Please design the driven axle of a toy robot's foot; we use 400,000 a year. All positions run from its inner end.

It turns in greased plastic bores: from 0 to 9 mm (blind, with a 2 mm hole behind for a press anvil), at 24.1 to 25.9 mm, at 41.8 to 43.3 mm and at 43.7 to 47.7 mm. The tightest is about 3.15 mm. A plastic gear with a 2.95 mm bore is pressed on from the inner end and fills 26.2 to 40.7 mm; it must stop there without a gauge. The gearbox lid begins at 41.8 mm. The wheel, also 2.95 mm in bore, is pressed on until the axle bottoms in it at 57.5 mm. Both bores are that tight over 5.5 mm only, at 26.2 to 31.7 mm and at 52 to 57.5 mm; the rest of each is a wider lead.

The motor puts 0.11 N m through the axle, and 0.48 N m when stalled. The wheel carries up to 40 N, 3.6 mm outside the last bore.

Two presses and four bores set this axle, and the gear's position is the one thing an operator could get wrong. So it carries its own stop: a collar 4.6 mm across and 0.8 mm thick, starting at 40.7 mm. It leaves 0.3 mm to the gearbox lid.

I take soft C10C wire, cut it about 1 mm longer than the finished 57.5 mm and upset the collar. Turning would start from bar thicker than the collar and cut most of it away, which makes no sense at this volume.

The shaft is 3 mm, which gives 0.05 mm of grip in gear and wheel. On its own, that grip is too weak for a stall: at some 20 MPa of pressure and a friction of 0.25 it holds 0.25 × 20 × π × 3 × 5.5 × 1.5 = 390 N mm when new, and about half once the plastic has relaxed, against 480. So I have a straight knurl of 40 teeth rolled on at 26.5 to 31.5 mm and at 52.2 to 57 mm, 3.1 mm across its crests, so that it bites in gear and wheel and still passes the bores. Even where the plastic has stretched to 3 mm, the crests stand 0.05 mm deep in it. A stall then presses on the shorter knurl's flanks with 480 / (40 × 0.05 × 4.8 × 1.5) = 33 MPa, friction left out, below the 40 MPa or so at which even ABS yields. Stalled, the shaft sees 16 × 480 / (π × 2.88³) = 102 MPa in shear at the knurl's roots, and the wheel's load bends it to 40 × 3.6 / 2.65 = 54 MPa, both modest for steel. Chamfers of 0.3 mm at both ends lead it into the plastic without shaving the bores.

CAD program (build123d, mm):

```python
"""Rear axle."""

from math import radians, tan
from build123d import *

ADD = Mode.ADD
DRAFT = 1.0  # degrees on skins
RIB_DRAFT = 0.6
AXLE_D = 3.0
AXLE_END = 36.5
AXLE_INNER_END = 21.0
AXLE_CHAMFER = 0.3
AXLE_COLLAR_Z, AXLE_COLLAR_D, AXLE_COLLAR_T = 19.7, 4.6, 0.8  # the axle gear is pressed up to it
KNURL_D, KNURL_TEETH, KNURL_DEPTH = 3.1, 40, 0.11  # across its crests, which still pass the bores
KNURLS = [(26.5, 31.5), (52.2, 57.0)]  # in the grip of gear and wheel, from the inner end


def lean(height, draft=DRAFT):
    return abs(height) * tan(radians(draft))


def posts(spots, d, start, end, mode=ADD, draft=RIB_DRAFT):
    """Round posts or holes, d across at start; they narrow toward end, or widen if the draft is negative."""
    far = d - 2 * lean(end - start, draft)
    low, high = (d, far) if end > start else (far, d)
    with Locations(*[(x, y, (start + end) / 2) for x, y in spots]):
        if draft:
            Cone(low / 2, high / 2, abs(end - start), mode=mode)
        else:
            Cylinder(d / 2, abs(end - start), mode=mode)


length = AXLE_INNER_END + AXLE_END
collar = AXLE_INNER_END + AXLE_COLLAR_Z

with BuildPart() as rod:
    Cylinder(AXLE_D / 2, length, align=(Align.CENTER, Align.CENTER, Align.MIN))
    chamfer(rod.edges().filter_by(GeomType.CIRCLE), AXLE_CHAMFER)
    if collar:
        posts([(0, 0)], AXLE_COLLAR_D, collar, collar + AXLE_COLLAR_T, draft=0)
    for start, end in KNURLS:  # rolling sinks the grooves and raises the crests between them
        posts([(0, 0)], KNURL_D, start, end, draft=0)
        with Locations(*[Rot(0, 0, 360 * k / KNURL_TEETH) * Pos(KNURL_D / 2, 0, (start + end) / 2) for k in range(KNURL_TEETH)]):
            Box(KNURL_DEPTH * 2 ** 0.5, KNURL_DEPTH * 2 ** 0.5, end - start, rotation=(0, 0, 45), mode=Mode.SUBTRACT)

result = rod.part
```
